- Turns a motor's drive through 90 degrees in a small greased gearbox, then drives the next gear. 40,000 a year.
- Datum: its own axis is z; the motor's axis lies in z = 0.
- Runs on a fixed 2 mm steel pin at 3,200 rpm.
- Input: a nylon pinion of 8 teeth, module 0.5, shifted 0.4 module, 5.25 mm over its tips, lying from 5.25 to 11.05 mm from the pin's axis. Ratio 3 to 1.
- Output: a nylon wheel of 36 teeth, shifted -0.6 module, tip radius 9.4 mm, on a parallel axis 11.25 mm away, between z -1 and 1. Ratio 4 to 1; about 7 N mm at stall, gear losses aside.
- Thrust faces: the housing at z -4.35, the next gear at z 3.15.
- A bearing boss, 3.8 mm in radius, stands on the parallel axis below z -1.15.

Both gears turn together, so I mould them as one piece. Acetal slides well on the steel pin and pairs with nylon at both meshes.

The crown has 24 teeth between radii of 5.8 and 7.2 mm. The outer radius leaves 0.25 mm to the neighbouring boss. Each gap is shaped to the room that the motor pinion's tooth sweeps, and its flanks lean more toward the outside. The tips stand at z -1.75, below the 36-tooth wheel.

The 9-tooth pinion rises to z 3.0, which leaves 0.15 mm of play to the next gear, as there is at the back. Its teeth are shifted outward by 0.6 module. That adds 0.3 mm to the wall over the bore, which comes to 0.7 mm, and suits the wheel's opposite shift. The bore is 2.15 mm, with a lead-in at the top.

The model, in FreeCAD:

```python
"""Crown gear."""

import math
import FreeCAD as App
import Part
from FreeCAD import Vector

SIDES = (-1, 1)
PIN_D = 2
PIN_PLAY = 0.15
END_PLAY = 0.15
LEAD_IN = 0.3
MODULE, PRESSURE, BACKLASH = 0.5, 20, 0.1
MOTOR_PINION = (8, 0.4, 0.85, 1.25)
CROWN_TEETH, CROWN_PINION = 24, (9, 0.6, 0.8, 1.55)
CROWN_BACK, CROWN_ROOT, CROWN_TIP, CROWN_IN, CROWN_OUT = -4.2, -2.85, -1.75, 5.8, 7.2
SECOND_Z = 3.15
PIN_BORE = PIN_D + PIN_PLAY

ORIGIN, UP = Vector(0, 0, 0), Vector(0, 0, 1)


def polar(radius, radians):
    return Vector(radius * math.cos(radians), radius * math.sin(radians), 0)


def spur(teeth, shift, addendum, dedendum):
    """Involute teeth, one of them on +x."""
    pitch, alpha = MODULE * teeth / 2, math.radians(PRESSURE)
    base, root = pitch * math.cos(alpha), pitch - MODULE * (dedendum - shift)
    tip = pitch + MODULE * (shift + addendum)
    thick = MODULE * (math.pi / 2 + 2 * shift * math.tan(alpha)) - BACKLASH / 2

    def half(r):
        angle = math.acos(min(base / r, 1))
        return thick / (2 * pitch) + math.tan(alpha) - alpha - math.tan(angle) + angle

    start, step = max(base, root), 2 * math.pi / teeth
    radii = [start + (tip - start) * k / 4 for k in range(5)]
    tooth = []
    for side in SIDES:
        flank = Part.BSplineCurve()
        flank.interpolate([polar(r, side * half(r)) for r in radii])
        tooth.append(flank.toShape())
        if root < base:
            tooth.append(Part.makeLine(polar(root, side * half(base)), polar(base, side * half(base))))
    tooth.append(Part.Arc(polar(tip, -half(tip)), polar(tip, 0), polar(tip, half(tip))).toShape())
    tooth.append(Part.Arc(polar(root, half(start)), polar(root, step / 2), polar(root, step - half(start))).toShape())
    edges = [edge.rotated(ORIGIN, UP, 360 * k / teeth) for k in range(teeth) for edge in tooth]
    return Part.Face(Part.Wire(Part.sortEdges(edges)[0]))


def crown_gap(radius):
    """The room that a tooth of the motor's pinion sweeps at that radius of the crown."""
    teeth, shift = MOTOR_PINION[:2]
    alpha, rolling = math.radians(PRESSURE), radius * teeth / CROWN_TEETH
    flank = math.acos(MODULE * CROWN_TEETH / 2 * math.cos(alpha) / radius)
    angle = (math.pi / 2 + 2 * shift * math.tan(alpha)) / teeth + math.tan(alpha) - alpha - math.tan(flank) + flank
    widths = [(max(rolling * angle + BACKLASH / 2 + (z + rolling) * math.tan(flank), 0.1), z) for z in (CROWN_ROOT, CROWN_TIP)]
    points = [Vector(radius, y, z) for y, z in widths] + [Vector(radius, -y, z) for y, z in widths[::-1]]
    return Part.makePolygon(points + points[:1])


gap = Part.makeLoft([crown_gap(CROWN_IN - 0.1), crown_gap(CROWN_OUT + 0.1)], True, True)

top = SECOND_Z - END_PLAY
floor = CROWN_ROOT - 0.1
crown = Part.makeCylinder(CROWN_OUT, CROWN_TIP - CROWN_BACK, Vector(0, 0, CROWN_BACK))
crown = crown.cut(Part.makeCylinder(CROWN_IN, CROWN_TIP - floor + 1, Vector(0, 0, floor)))
crown = crown.cut([gap.rotated(ORIGIN, UP, 360 * k / CROWN_TEETH) for k in range(CROWN_TEETH)])

pinion = spur(*CROWN_PINION).translated(Vector(0, 0, CROWN_BACK)).extrude(Vector(0, 0, top - CROWN_BACK))
crown = crown.fuse(pinion).removeSplitter()
crown = crown.cut(Part.makeCylinder(PIN_BORE / 2, top - CROWN_BACK + 2, Vector(0, 0, CROWN_BACK - 1)))

bore_rim = [e for e in crown.Edges if abs(e.CenterOfMass.z - top) < 0.01 and abs(e.Length - math.pi * PIN_BORE) < 0.01]
crown = crown.makeChamfer(LEAD_IN, bore_rim)

result = crown
Part.show(result)
```
